A robot's forearm bolts to the roll reducer's output and carries the wrist in a fork. With the output face and roll axis as datum, the wrist axis is 242 mm ahead, and the wrist is 64 mm wide. The output has a 54 mm rim, twelve M3 threads on 40 mm and a 3 mm dowel hole at 20 mm radius. The wrist's drive sits on the left, with a 54 mm body and eight M3 screws on 62 mm; a 40 × 52 × 7 mm bearing sits on the right. A motor, 40 mm square and 96 mm long, lies across the arm at 137 mm with its belt on the left. A 24 × 54 × 20 mm air valve and the cable plugs go inside and must stay reachable. The cables come in through a tube on the roll axis, pressed in at 30 mm, with a 33 × 1.5 mm flange against the output. An M12 tool socket sits on the right, and screwed covers close both sides of the fork. A key must reach the two screws that tighten the roll belt, behind the forearm at 46.4 mm from the roll axis. The load is 7 kg, 250 mm beyond the wrist axis, in coolant splash. 120 a year.

The piece is a hollow neck that opens into a fork. I cast it in sand from A356-T6 with a core, and mill the seats.

Strength does not set the walls. Where the fork starts the load gives 7 × 9.81 × 0.32 = 22 N m, and the left tine, which takes the drive's torque, sees about 3 MPa in its 6.5 × 85 mm section even if it carries all of that. The neck's 4.5 mm is what pours well.

The tines stand 68 mm apart, 2 mm clear of the wrist on each side. The left one is bored for the drive and has a window for the motor. The motor is longer than the fork is wide, so the right wall is open behind it.

The output screws lie deep inside. A 47 mm hole in the fork's root lets a driver reach all twelve, as their heads end at 45.5 mm. A 62 mm hand hole underneath gives access to the plugs, and a flat pad on the right wall carries the valve.

CAD program (build123d, mm):

```python
"""Forearm."""

import math
from collections import namedtuple
from functools import cache
from build123d import *

ELBOW_RISE = 35  # J4 above J3
FOREARM = 420  # J3 to the wrist centre
ROLL_SEAM = 178  # J3 to the output face of J4
FORK = FOREARM - ROLL_SEAM
WALL = 4.5  # castings
STOCK = 2.5  # on machined faces of castings
DRAFT = 1.5  # walls lean to draw from the sand
LEAD = 0.5  # lead-in chamfers
FIT = 0.04  # comes off a spigot that slips into its bore
PRESS = 0.02  # interference of a bearing ring or a dowel
PITCH = {2.5: 0.45, 3: 0.5, 4: 0.7, 5: 0.8, 6: 1, 8: 1.25, 12: 1, 24: 1.5}
TAP_DRILL = {2.5: 2.05, 3: 2.5, 4: 3.3, 5: 4.2, 6: 5, 8: 6.8, 12: 11, 24: 22.5}
CLEAR = {2.5: 2.9, 3: 3.4, 4: 4.5, 5: 5.5, 6: 6.6, 8: 9, 10: 11}
O = (0, 0)


def polar(r, angle, centre=O):
    return (centre[0] + r * math.cos(math.radians(angle)), centre[1] + r * math.sin(math.radians(angle)))


def ring(pcd, count, centre=O, start=0):
    return [polar(pcd / 2, start + 360 * k / count, centre) for k in range(count)]


def grid(a, b, centre=O):
    return [(centre[0] + i * a / 2, centre[1] + j * b / 2) for i, j in ((1, -1), (1, 1), (-1, 1), (-1, -1))]


def about(centre, points):
    return [(centre[0] + x, centre[1] + y) for x, y in points]


def oblong(a, b, r, centre=O):
    """An outline is a list of arcs (x, y, radius), anticlockwise, joined by their tangents; a negative radius is hollow."""
    return [(*p, r) for p in grid(a - 2 * r, b - 2 * r, centre)]


def inset(arcs, by):
    return [(x, y, r - by) for x, y, r in arcs]


Reducer = namedtuple("Reducer", "od flange pcd screws m body under depth rise out_d out_pcd out_screws out_m shaft bore tail ratio dowel dowel_at")
Dowel = namedtuple("Dowel", "name d long proud")
SMALL_DOWEL = Dowel("Small dowel pin", 3, 8, 3.5)
ROLL_GEAR = Reducer(84, 7, 74, 12, 3, 64, 64, 28.5, 20, 54, 40, 12, 3, 32, 19, 35.5, 50, SMALL_DOWEL, (20, 0))
BEND_GEAR = Reducer(70, 6, 62, 8, 3, 54, 44, 2, 17, 44, 19, 9, 3, 8, 0, 12.5, 50, SMALL_DOWEL, (18, 0))
PILOT = 2  # depth of the recess that centres a link on an output or a stub axle
Motor = namedtuple("Motor", "frame corners stator brake encoder cap pilot pcd m shaft nose")
SMALL_MOTOR = Motor(40, 52, 58, 26, 12, 36, 30, 46, 3, 8, 18)
Belt = namedtuple("Belt", "pitch width teeth driver driven")
BEND_BELT = Belt(3, 6, 92, 20, 24)
BELT_SHIFT = {3: 1.5, 5: 2}  # a motor slides this far each way in its slots, by the belt's pitch
Bearing = namedtuple("Bearing", "bore od width stub_bore pcd screws m collar seal tight")
WRIST_BEARING = Bearing(40, 52, 7, 26, 33, 4, 3, 2, 47, -FIT / 2)  # 6808; its inner ring floats
LIP = 3
TUBE_FLANGE = 1.5  # of a cable tube, shut in between a hollow reducer's output and its link


def pitch_radius(belt, teeth):
    return teeth * belt.pitch / (2 * math.pi)


def centres(belt):
    free = belt.pitch * (belt.teeth - (belt.driver + belt.driven) / 2)
    step = pitch_radius(belt, belt.driven - belt.driver)
    return (free + math.sqrt(free ** 2 - 8 * step ** 2)) / 4


HAND_HOLE = 62
ROLL_AT = (0, ELBOW_RISE)
ROLL_POSTS = [(28, -2), (-28, -2)]
NECK = [(-6, 50, 47, 14), (40, 51, 46, 13), (84, 52, 45, 12), (104.5, 58, 44.5, 12)]  # x, half width, half height, corner
BEND_AT = (FORK, 0)
TINE = [(*BEND_AT, 42), (112, 35, 9), (112, -35, 9)]  # its covers stand a little proud of the neck
TINE_IN, TINE_SEAT, TINE_OUT, FOREARM_HALF = 34, 39, 43, 62
THROAT, THROAT_BORE = FORK - 70, 47
TINE_SCREWS = grid(92, 73, (159, 0))
BEND_MOTOR = (FORK - centres(BEND_BELT), 0)
BEND_PLATE_SCREWS = [(0, 27), (0, -27)]
ROLL_SCREW_SEAT = 6
VALVE_X, VALVE_SEAT, PORT_FACE = 78, -43, -49
VALVE_PORTS, VALVE_SCREWS = [(VALVE_X, 8), (VALVE_X, -8)], [(VALVE_X, 22), (VALVE_X, -22)]
TOOL_SOCKET_AT = (44, 0)
FOREARM_HAND_HOLE = (46, 0)  # capped, in the underside
KEY_HOLE = polar(math.dist(ROLL_POSTS[0], ROLL_AT), -45)  # plugged; J4 turns it before each screw that tightens its belt
CLIP_SCREW = (180, -14)
MARK = 3  # a drilled dot on each side of a joint; the two stand in line at the joint's zero


def level(z):
    return Plane.XY.offset(z)


def side(y):
    return Plane.XZ.offset(-y)


def station(x):
    return Plane.YZ.offset(x)


def tangents(arcs):
    """For each arc of an outline: where it begins, its middle and where it ends."""
    ways = [math.degrees(math.atan2(b[1] - a[1], b[0] - a[0]) - math.acos((a[2] - b[2]) / math.dist(a[:2], b[:2]))) for a, b in zip(arcs, arcs[1:] + arcs[:1])]
    spans = []
    for k, (x, y, r) in enumerate(arcs):
        sweep = (ways[k] - ways[k - 1]) % 360 - 360 * (r < 0)
        spans.append([polar(r, ways[k - 1] + sweep * share, (x, y)) for share in (0, 0.5, 1)])
    return spans


def outline(plane, arcs):
    if len(arcs) == 1:
        return plane * Pos(*arcs[0][:2]) * Wire.make_circle(arcs[0][2])
    spans = tangents(arcs)
    edges = []
    for arc, span, following in zip(arcs, spans, spans[1:] + spans[:1]):
        edges += [Edge.make_three_point_arc(*span)] if arc[2] else []
        edges.append(Edge.make_line(span[2], following[0]))
    return plane * Wire(edges)


def slab(on, arcs, start, end, draft=0, edge=0):
    """An outline extruded from one plane to another, with draft, and a radius round its far end."""
    way = on(end).origin - on(start).origin
    if draft:
        solid = Solid.make_loft([outline(on(start), arcs), outline(on(end), inset(arcs, way.length * math.tan(math.radians(draft))))], ruled=True)
    else:
        solid = Solid.extrude(Face(outline(on(start), arcs)), way)
    return solid.fillet(edge, solid.faces().sort_by(Axis((0, 0, 0), way))[-1].edges()) if edge else solid


def rod(on, at, d, start, end, draft=0):
    way = on(end).origin - on(start).origin
    foot = Plane(on(start).from_local_coords(at), z_dir=way)
    if draft:
        return Solid.make_cone(d / 2, d / 2 - way.length * math.tan(math.radians(draft)), way.length, foot)
    return Solid.make_cylinder(d / 2, way.length, foot)


def block(x, y, z):
    return Solid.make_box(*(abs(b - a) for a, b in (x, y, z)), Plane((min(x), min(y), min(z))))


def drawn(arcs, half, edge):
    """A cast body: a side outline drawn both ways from the parting at y = 0, with draft and rounded edges."""
    return slab(side, arcs, 0, half, DRAFT, edge).fuse(slab(side, arcs, 0, -half, DRAFT, edge))


def between(x, z, half):
    """The room between two stations and two levels, as it is drawn from the sand."""
    return drawn(oblong(x[1] - x[0], z[1] - z[0], 3, (sum(x) / 2, sum(z) / 2)), half, 0)


def crowned(half, high, corner):
    """A section whose top and bottom fall away from the parting by the draft."""
    low = high - corner - (half - corner) * math.tan(math.radians(DRAFT))
    return [(half - corner, -low, corner), (half - corner, low, corner), (0, high, 0), (corner - half, low, corner), (corner - half, -low, corner), (0, -high, 0)]


Pocket = namedtuple("Pocket", "on arcs mouth floor")
Bore = namedtuple("Bore", "on at d mouth floor fit", defaults=[False])  # a fit is H7, with a lead-in
BackFace = namedtuple("BackFace", "on at d through floor behind")  # the far side of a wall, reached through its bore
FaceGroove = namedtuple("FaceGroove", "on at d wide mouth floor")  # for an O-ring, which lies against its outer wall of diameter d
Drilled = namedtuple("Drilled", "on points d mouth floor")
Sunk = namedtuple("Sunk", "on points d mouth floor")  # counterbores and spot faces
Reamed = namedtuple("Reamed", "on points d mouth floor")
Tapped = namedtuple("Tapped", "on points m mouth floor")  # the drill goes three pitches past the thread


def drill_floor(f):
    return f.floor + math.copysign(3 * PITCH[f.m] if isinstance(f, Tapped) else 1, f.floor - f.mouth)


def removed(f):
    """What a machined feature takes away."""
    if isinstance(f, Pocket):
        return [slab(f.on, f.arcs, f.mouth, f.floor)]
    if isinstance(f, BackFace):
        return [rod(f.on, f.at, f.d, f.floor, f.behind)]
    if isinstance(f, FaceGroove):
        return [rod(f.on, f.at, f.d, f.mouth, f.floor) - rod(f.on, f.at, f.d - 2 * f.wide, f.mouth, f.floor)]
    if isinstance(f, Bore):
        bore = rod(f.on, f.at, f.d, f.mouth, f.floor)
        return [bore.fuse(rod(f.on, f.at, f.d + 2 * LEAD, f.mouth, f.mouth + math.copysign(2 * LEAD, f.floor - f.mouth), 45)) if f.fit else bore]
    if isinstance(f, Tapped):
        return [rod(f.on, p, f.m, f.mouth, f.floor).fuse(rod(f.on, p, TAP_DRILL[f.m], f.mouth, drill_floor(f))) for p in f.points]
    if isinstance(f, Reamed):
        return [rod(f.on, p, f.d, f.mouth, f.floor).fuse(rod(f.on, p, round(f.d - 0.2, 1), f.mouth, drill_floor(f))) for p in f.points]
    return [rod(f.on, p, f.d, f.mouth, f.floor) for p in f.points]


def cut(*solids):
    add(list(solids), mode=Mode.SUBTRACT)


def machine(features):
    for feature in features:
        cut(*removed(feature))


def zero_mark(on, at, face):
    return Sunk(on, [at], MARK, face + 1, face - 1)


def dowel_hole(gear, on, mouth, floor):
    """A pilot centres a link on its reducer's output, and one dowel, tight in the link, clocks it"""
    return Reamed(on, [gear.dowel_at], gear.dowel.d - PRESS, mouth, floor)


def flange_holes(gear, centre=O):
    return ring(gear.pcd, gear.screws, centre, 180 / gear.screws)


def output_holes(gear, centre=O):
    return ring(gear.out_pcd, gear.out_screws, centre, 180 / gear.out_screws)


def tray(arcs, start, floor, rim, screws, wide, boss):
    """A cheek: a wall with a rim, and a boss at each cover screw."""
    top = rim + math.copysign(STOCK, rim)
    with BuildPart() as recess:
        add(slab(side, inset(arcs, wide), top, floor, 2 * DRAFT, 1.5))
        cut(*[rod(side, p, boss, floor, top, DRAFT) for p in screws])
    with BuildPart() as cheek:
        add(slab(side, arcs, start, top, DRAFT))
        cut(recess.part)
    return cheek.part, recess.part


BEND_WINDOW = oblong(SMALL_MOTOR.frame + 2 + 2 * BELT_SHIFT[BEND_BELT.pitch], SMALL_MOTOR.frame + 2, 5.5, BEND_MOTOR)


def neck(wall=0, rows=NECK):
    return Solid.make_loft([outline(station(x), crowned(half - wall, high - wall, corner - wall)) for x, half, high, corner in rows], ruled=True)


@cache
def fork_gap():
    return slab(level, oblong(200, 2 * TINE_IN, 8, (THROAT + 100, 0)), -80, 80)


@cache
def forearm_form():
    with BuildPart() as form:
        add(neck() & between((-PILOT - 3, NECK[-1][0] - 0.5), (-60, 60), 70))
        add(drawn([(*BEND_AT, 42.7), (90, 38, 6), (90, -38, 6)], TINE_OUT + STOCK, 0))
        for s in (1, -1):
            cut(tray(TINE, s * TINE_IN, s * (TINE_SEAT + (1.5 if s > 0 else 0)), s * TINE_OUT, TINE_SCREWS, 5.5, 11)[1])
        add(rod(side, BEND_AT, WRIST_BEARING.od + 11, -TINE_IN, -TINE_OUT - 2, DRAFT))
    return form.part


@cache
def forearm_core():
    """The room for valve and motor, the fork's gap and the cored openings"""
    with BuildPart() as core:
        add(neck(WALL, [(ROLL_SCREW_SEAT + 2, *NECK[0][1:]), *NECK[1:3], (98, 56, *NECK[3][2:])]))
        cut(block((VALVE_X - 12, VALVE_X + 12), (-60, VALVE_SEAT), (-28, 28)))  # pad for the valve
        add(slab(station, oblong(2 * TINE_IN, 76, 8), 90, THROAT - WALL))
        add(rod(station, O, 25, 20, -35))
        add(slab(side, inset(BEND_WINDOW, 2), 20, TINE_OUT + 25))
        add(slab(side, [(*p, 10) for p in about(BEND_MOTOR, [(17, -19), (17, 19), (2, 27), (-17, 19), (-17, -19)])], -20, -TINE_OUT - 25))
        add(fork_gap())
        add(rod(side, BEND_AT, WRIST_BEARING.od - 10, -TINE_OUT - 25, TINE_OUT + 25))
    return core.part


TINE_REBATE = [(310, -65, 10), (310, 65, 10), (113, 65, 10), (113, -65, 10)]
FOREARM_CUTS = [
    *[cuts for s in (1, -1) for cuts in (Pocket(side, TINE_REBATE, s * FOREARM_HALF, s * TINE_OUT), Tapped(side, TINE_SCREWS, 3, s * TINE_OUT, s * (TINE_OUT - 6)))],
    Bore(side, BEND_AT, BEND_GEAR.od + 1, TINE_OUT, TINE_SEAT),
    Bore(side, BEND_AT, BEND_GEAR.body, TINE_SEAT, TINE_IN - 1, True),
    Pocket(side, [(*p, 7) for p in about(BEND_MOTOR, [(0, -28), (18, -18), (18, 18), (0, 28), (-18, 18), (-18, -18)])], TINE_OUT, TINE_SEAT),
    Pocket(side, BEND_WINDOW, TINE_SEAT, TINE_IN - 1),
    Tapped(side, flange_holes(BEND_GEAR, BEND_AT) + about(BEND_MOTOR, BEND_PLATE_SCREWS), 3, TINE_SEAT, TINE_IN - 1),
    Bore(side, BEND_AT, WRIST_BEARING.seal, -TINE_OUT, 1 - TINE_IN),
    Bore(side, BEND_AT, WRIST_BEARING.od - PRESS, -TINE_OUT, -TINE_IN - LIP, True),
    Tapped(side, [CLIP_SCREW], 3, -TINE_SEAT, 1 - TINE_IN),
    Sunk(side, VALVE_SCREWS, 8, PORT_FACE - 4, PORT_FACE),
    Sunk(side, [TOOL_SOCKET_AT], 20, PORT_FACE - 4, PORT_FACE),
    Drilled(side, VALVE_SCREWS, CLEAR[3], PORT_FACE, VALVE_SEAT + 1),
    Drilled(side, VALVE_PORTS, 11, PORT_FACE - 3, VALVE_SEAT + 1),
    Tapped(side, [TOOL_SOCKET_AT], 12, PORT_FACE, PORT_FACE + 6),
    Pocket(station, oblong(170, 170, 35), -PILOT - 5, -PILOT),
    Bore(station, O, ROLL_GEAR.out_d, -PILOT, 0, True),
    Bore(station, O, 33.5, 0, TUBE_FLANGE),
    Bore(station, O, 30, TUBE_FLANGE, ROLL_SCREW_SEAT + 3, True),
    BackFace(station, O, 48, 30, ROLL_SCREW_SEAT, ROLL_SCREW_SEAT + 4),
    Drilled(station, output_holes(ROLL_GEAR), CLEAR[3], 0, ROLL_SCREW_SEAT),
    Bore(station, O, THROAT_BORE, THROAT + 1, THROAT - WALL - 1),  # lets a driver reach the J4 output screws
    dowel_hole(ROLL_GEAR, station, 0, ROLL_SCREW_SEAT),
    Tapped(station, [KEY_HOLE], 6, -PILOT, ROLL_SCREW_SEAT + 3),
    Bore(level, FOREARM_HAND_HOLE, HAND_HOLE, -NECK[0][2], WALL + 3 - NECK[1][2], True),
]
FOREARM_MARKS = [zero_mark(level, (3, 0), NECK[0][2]), zero_mark(level, (FORK, TINE_IN + 4), TINE[0][2] - 0.3)]

with BuildPart() as forearm:
    add(forearm_form())
    cut(forearm_core())
    machine(FOREARM_CUTS + FOREARM_MARKS)

result = forearm.part
```
